Shaft of a router spindle, 4.5 kW at 18,000 rpm. Positions are in mm behind the motor body's front face; minus is toward the cutter.
- ER20 collet: 16° taper, mouth 20 mm at −94.8, run-out 0.01 mm at most; nut M25 × 1.5; shanks to 12 mm
- Locknut and dust cover: M25 × 1.5, −49 to −27
- Front bearings with spacer: 25 mm bore, −27 to 3, fitted over the nut thread
- Rotor core: 21 mm bore, 30.5 to 146.5, fitted from the rear, held by grip alone
- Rear bearings: 17 mm bore, 170 to 190; locknut M17 × 1 behind them
- Fan: 12 mm bore with flats 10 mm apart, 200 to 212, clamped by a washer and M5 screw
- Cutting forces at −106: 500 N across, 300 N along
- Tool change: 80 N·m, held by a spanner between −80 and −49
- 3,000 a year

Taper and spanner flats must resist wear, so the shaft is 20MnCr5, turned, milled and case-hardened. Taper and bearing seats are then ground on one axis, for the 0.01 mm run-out. Undercuts at the shoulders let the wheel run out.

A 30 mm collar at 3 mm takes the clamped front bearings. Behind it no seat is larger than the last, so rotor, rear bearings and fan go on from the rear. The rotor seat is 21.04 mm, 0.04 mm tight.

The side force loads the rear bearings with 500 × 94 / 192 = 245 N. At the rotor seat's 20.4 mm undercut that gives 245 × 149.5 / 833 mm³ = 44 MPa.

The neck has flats 19 mm apart and 13.5 mm long. Counting only a 19 mm round with its 14.3 mm bore, 80 N·m gives 80,000 / 915 mm³ = 87 MPa in shear.

Behind the taper, a 13.5 mm bore clears a 12 mm shank. The rear end stops 0.3 mm inside the fan's hub, so the washer clamps the fan.

The model, in FreeCAD:

```python
"""Shaft. ER20 chuck at the front; ground seats and shoulders for two 7005C and two 7003C."""

import math

import FreeCAD as App
import Part
from FreeCAD import Vector

EDGE = 0.5  # chamfer on turned edges
SLIP = 0.02  # play of spigots
LEAD_IN = 2  # cone before a shrink fit
UNDERCUT, UNDERCUT_W = 0.3, 2  # run-out for the wheel at a ground shoulder
BODY_L = 192
TAPS = {3: (0.5, 2.5, 7, 9), 4: (0.7, 3.3, 11.5, 14), 5: (0.8, 4.2, 11, 14), 6: (1, 5, 10, 12)}  # pitch, drill, thread depth, hole depth
CORE_X = 30.5
CORE_L = 116
CORE_END_X = CORE_X + CORE_L
ROTOR_SHRINK = 0.04
ROTOR_BORE = 21
ER_MOUTH = 20
ER_ANGLE = 8
ER_TAPER = 2 * math.tan(math.radians(ER_ANGLE))
COLLET_GAUGE = 11.2
THREAD_D = 25
NUT_X = -106
FRONT_BEARING, REAR_BEARING = (25, 6.35, 47, 12), (17, 4.8, 35, 10)  # 7005C and 7003C
FRONT_JOURNAL, _, _, FRONT_W = FRONT_BEARING
REAR_JOURNAL, _, _, REAR_W = REAR_BEARING
JOURNAL_FIT = 0.002
SPACER_L = 6
INNER_LAND = 30
WAVE_ROOM = 2
FRONT_X, REAR_X = -27, BODY_L - WAVE_ROOM - 2 * REAR_W
COLLAR_X = FRONT_X + 2 * FRONT_W + SPACER_L
REAR_NUT_X = REAR_X + 2 * REAR_W
FAN_X = 200
FAN_HUB_L = 12
FAN_SEAT = 12
FAN_AF = 10
FAN_PLAY = 0.05
MOUTH_X, FAN_END_X = NUT_X + COLLET_GAUGE, FAN_X + FAN_HUB_L
SHAFT_END_X = FAN_END_X - 0.3  # short of the hub's end, so that the washer clamps the fan
NECK_X = -74.5
NECK_L = 13.5
NECK_D = 22.5
NECK_AF = 19
TOOL_BORE, TOOL_DEPTH, COLLAR_L, ROTOR_STOP_D, REAR_LAND = 13.5, 42, 7, 25, 20.5
RELIEF_W, REAR_RELIEF_D = 3, 15.4
RELIEF_X, REAR_RELIEF_X = FRONT_X + EDGE - RELIEF_W, REAR_NUT_X - EDGE
SHAFT_TAPER = [(ER_MOUTH, MOUTH_X), (TOOL_BORE, MOUTH_X + (ER_MOUTH - TOOL_BORE) / ER_TAPER)]


def half_section(outside, inside):
    """The face between two outlines, each from front to rear, to be revolved about z."""
    points = [Vector(d / 2, 0, z) for d, z in outside + inside[::-1]]
    return Part.Face(Part.makePolygon(points + points[:1]))


def plain(d, start, end):
    return [(d, start), (d, end)]


def bevelled(d, start, end, front=EDGE, rear=EDGE):
    """A round with chamfered ends; negative chamfers open the mouths of a bore."""
    points = [(d - 2 * front, start), (d, start + abs(front)), (d, end - abs(rear)), (d - 2 * rear, end)]
    return list(dict.fromkeys(points))


def tapped_hole(size):
    """A blind tapped hole that runs down from z = 0."""
    _, drill, thread, depth = TAPS[size]
    section = half_section(plain(drill, -depth, -thread) + plain(size, -thread, 0), plain(0, -depth, 0))
    return section.revolve(Vector(0, 0, 0), Vector(0, 0, 1), 360)


def undercut(d, shoulder, way):
    """The groove that ends a ground seat of diameter d; the seat lies that way from its shoulder."""
    ends = sorted((shoulder, shoulder + way * UNDERCUT_W))
    section = half_section(plain(d + 2 * UNDERCUT, *ends), plain(d - 2 * UNDERCUT, *ends))
    return section.revolve(Vector(0, 0, 0), Vector(0, 0, 1), 360)


def shaft_outside():
    lead, rear_lead = (THREAD_D - NECK_D) / 2, (REAR_JOURNAL - REAR_RELIEF_D) / 2
    return [
        *bevelled(THREAD_D, MOUTH_X, NECK_X, lead, 0), (NECK_D, NECK_X),  # collet thread and neck
        *bevelled(THREAD_D, NECK_X + NECK_L, RELIEF_X, lead, 0), *plain(NECK_D, RELIEF_X, RELIEF_X + RELIEF_W),  # locknut thread
        *plain(FRONT_JOURNAL + JOURNAL_FIT, RELIEF_X + RELIEF_W, COLLAR_X), *plain(INNER_LAND, COLLAR_X, COLLAR_X + COLLAR_L),
        *plain(ROTOR_STOP_D, COLLAR_X + COLLAR_L, CORE_X), *plain(ROTOR_BORE + ROTOR_SHRINK, CORE_X, CORE_END_X),
        *plain(REAR_LAND, CORE_END_X + LEAD_IN, REAR_X), *plain(REAR_JOURNAL + JOURNAL_FIT, REAR_X, REAR_RELIEF_X),
        *plain(REAR_RELIEF_D, REAR_RELIEF_X, REAR_RELIEF_X + RELIEF_W),
        *bevelled(REAR_JOURNAL, REAR_RELIEF_X + RELIEF_W, FAN_X, 0, rear_lead),  # rear locknut thread
        *bevelled(FAN_SEAT - SLIP, FAN_X, SHAFT_END_X, 0, EDGE)]


inside = [*SHAFT_TAPER, (TOOL_BORE, MOUTH_X + TOOL_DEPTH), *plain(0, MOUTH_X + TOOL_DEPTH, SHAFT_END_X)]
shaft = half_section(shaft_outside(), inside).revolve(Vector(0, 0, 0), Vector(0, 0, 1), 360)
for seat in ((FRONT_JOURNAL, COLLAR_X, -1), (ROTOR_BORE, CORE_X, 1), (REAR_JOURNAL, REAR_X, 1)):
    shaft = shaft.cut(undercut(*seat))
for across, start, length in ((NECK_AF, NECK_X, NECK_L), (FAN_AF - FAN_PLAY, FAN_X, FAN_HUB_L)):
    for y in (across / 2, -across / 2 - THREAD_D):
        shaft = shaft.cut(Part.makeBox(2 * THREAD_D, THREAD_D, length, Vector(-THREAD_D, y, start)))
shaft = shaft.cut(tapped_hole(5).translated(Vector(0, 0, SHAFT_END_X)))

result = shaft.removeSplitter()
Part.show(result)
```
